A servo's second reduction wheel has to turn round a fixed post that stands on its own axis, at up to 1,500 rpm and 0.36 N m, reversing. Heights run from the underside of its teeth: the post is 6.8 mm across and ends at 4.5 mm; a 13-tooth pinion (module 0.3, 20°, shift +0.6), 9.0 mm to the side, drives it at about 3.6:1 within the free band from -0.2 to 1.6 mm; above that band a 6.9 mm gear turns on the same side axis, and another wheel passes over at 6.6 mm. The output is a solid nine-tooth pinion on the wheel's axis (module 0.4, shift +0.5), its teeth topped to 3.82 mm from 4.6 to 6.4 mm, and 2,000 wheels are needed a year.

The post forces a bell: a toothed rim at the bottom, a cup over the post and a roof that holds the output pinion.

The rim has 47 teeth of module 0.3, shifted in by 0.6 to suit the pinion on 9.0 mm centres. It is 1.4 mm thick, which leaves 0.2 mm above and below in its band.

The cup is bored 7.2 mm, 0.2 mm clear of the post all round, and is 8.8 mm outside. At 0.36 N m its 0.8 mm wall sees about 4.5 MPa of shear. A 0.3 mm fillet joins it to the rim. The roof starts at 4.6 mm, 0.1 mm above the post, and ends at 6.4 mm.

The 1.8 mm roof is broached to the pinion's tooth form, so the flanks drive it, and countersunk on top to lead it in.

The part is turned from 16MnCr5 in two chuckings, broached and hobbed. Only the rim is case-hardened.

CAD program (CadQuery, mm):

```python
"""Bell wheel."""

import math
import cadquery as cq

UPPER_JOINT = 23.4
LEAD_IN, SMALL_LEAD_IN = 0.3, 0.2              # the small one where walls are thin


class Gear:
    def __init__(self, teeth, module, shift, tip_d, face, backlash):
        self.teeth, self.module, self.shift = teeth, module, shift
        self.tip_d, self.face, self.backlash = tip_d, face, backlash


PRESSURE_ANGLE = 20
FIRST_WHEEL = Gear(50, 0.3, -0.5, 15.2, 0.9, 0.015)
FIRST_PINION = Gear(13, 0.3, 0.6, 4.8, 2.7, 0.015)
BELL_WHEEL = Gear(47, 0.3, -0.6, 14.3, 1.4, 0.015)
SECOND_PINION = Gear(9, 0.4, 0.5, 4.7, 5.0, 0.01)
THIRD_PINION = Gear(11, 0.5, 0.5, 6.9, 8.0, 0.01)
SECOND_SEAT_D = 3.8
ROOT_FILLET = 0.3                              # in modules
FLANK_PRESS, SEAT_MOUTH_ANGLE = 0.01, 120      # of a broached seat
BELL_D, BELL_BORE, BELL_ROOF = 8.8, 7.2, 1.8
HUB_FILLET = 0.3
GEAR_GAP = 0.2
BUSH_PROUD = 0.1
FIRST_Z = UPPER_JOINT + BUSH_PROUD
BELL_Z = FIRST_Z + FIRST_WHEEL.face + GEAR_GAP
THIRD_Z = FIRST_Z + FIRST_PINION.face
TRAIN_TOP = THIRD_Z + THIRD_PINION.face
SECOND_Z = TRAIN_TOP - SECOND_PINION.face
BELL_H = SECOND_Z + BELL_ROOF - BELL_Z


def gear_outline(gear, tip_d=None, thinner=0.0):
    """Involute teeth with rounded roots, one of them on +X."""
    pitch, angle = gear.module * gear.teeth / 2, math.radians(PRESSURE_ANGLE)
    base, root, tip = pitch * math.cos(angle), pitch + gear.module * (gear.shift - 1.25), (tip_d or gear.tip_d) / 2
    thickness = gear.module * (math.pi / 2 + 2 * gear.shift * math.tan(angle)) - gear.backlash - thinner
    blend = ROOT_FILLET * gear.module
    step = 2 * math.pi / gear.teeth

    def polar(r, a):
        return r * math.cos(a), r * math.sin(a)

    def point(tooth, r, side, flare=0.0):
        roll = math.acos(base / max(r, base))
        half = thickness / 2 / pitch + math.tan(angle) - angle - math.tan(roll) + roll + flare / r
        return polar(r, tooth * step + side * half)

    outline = cq.Workplane("XY").moveTo(*point(0, root, -1, 0.9 * blend))
    for i in range(gear.teeth):
        outline = (
            outline
            # up one flank
            .threePointArc(point(i, root + 0.3 * blend, -1, 0.28 * blend), point(i, root + blend, -1))
            .lineTo(*point(i, base, -1))
            .threePointArc(point(i, (base + tip) / 2, -1), point(i, tip, -1))
            # over the tip and down the other
            .threePointArc(polar(tip, i * step), point(i, tip, 1))
            .threePointArc(point(i, (base + tip) / 2, 1), point(i, base, 1))
            .lineTo(*point(i, root + blend, 1))
            .threePointArc(point(i, root + 0.3 * blend, 1, 0.28 * blend), point(i, root, 1, 0.9 * blend))
            # along the root to the next tooth
            .threePointArc(polar(root, (i + 0.5) * step), point(i + 1, root, -1, 0.9 * blend))
        )
    return outline.close()


def seat_outline(pinion, seat_d):
    """The broached hole that takes a pinion's topped teeth."""
    return gear_outline(pinion, seat_d, FLANK_PRESS)


def turned(*points):
    """A solid revolved about Z from a half section through (diameter, z) points."""
    return (
        cq.Workplane("XZ")
        .polyline([(d / 2, z) for d, z in points])
        .close()
        .revolve(360, (0, 0, 0), (0, 1, 0))
    )


def drill_point(d, angle=140):
    return d / 2 / math.tan(math.radians(angle / 2))


def seat_mouth(seat_d, z):
    """The countersink that leads a pinion into its seat."""
    d = seat_d + SMALL_LEAD_IN
    return turned((0, z - drill_point(d, SEAT_MOUTH_ANGLE)), (d, z), (0, z))


# the circle where the bell meets the top of the wheel
hub_edge = cq.selectors.BoxSelector(
    (-BELL_D / 2 - 0.1, -BELL_D / 2 - 0.1, BELL_WHEEL.face - 0.1),
    (BELL_D / 2 + 0.1, BELL_D / 2 + 0.1, BELL_WHEEL.face + 0.1),
    boundingbox=True,
)

result = (
    gear_outline(BELL_WHEEL)
    .extrude(BELL_WHEEL.face)
    .union(cq.Workplane("XY").circle(BELL_D / 2).extrude(BELL_H))
    .edges(hub_edge)
    .fillet(HUB_FILLET)
    .faces(">Z")
    .edges()
    .chamfer(LEAD_IN)
    .cut(cq.Workplane("XY").circle(BELL_BORE / 2).extrude(BELL_H - BELL_ROOF))
    .cut(seat_outline(SECOND_PINION, SECOND_SEAT_D).extrude(BELL_H))
    .cut(seat_mouth(SECOND_SEAT_D, BELL_H))
)
```
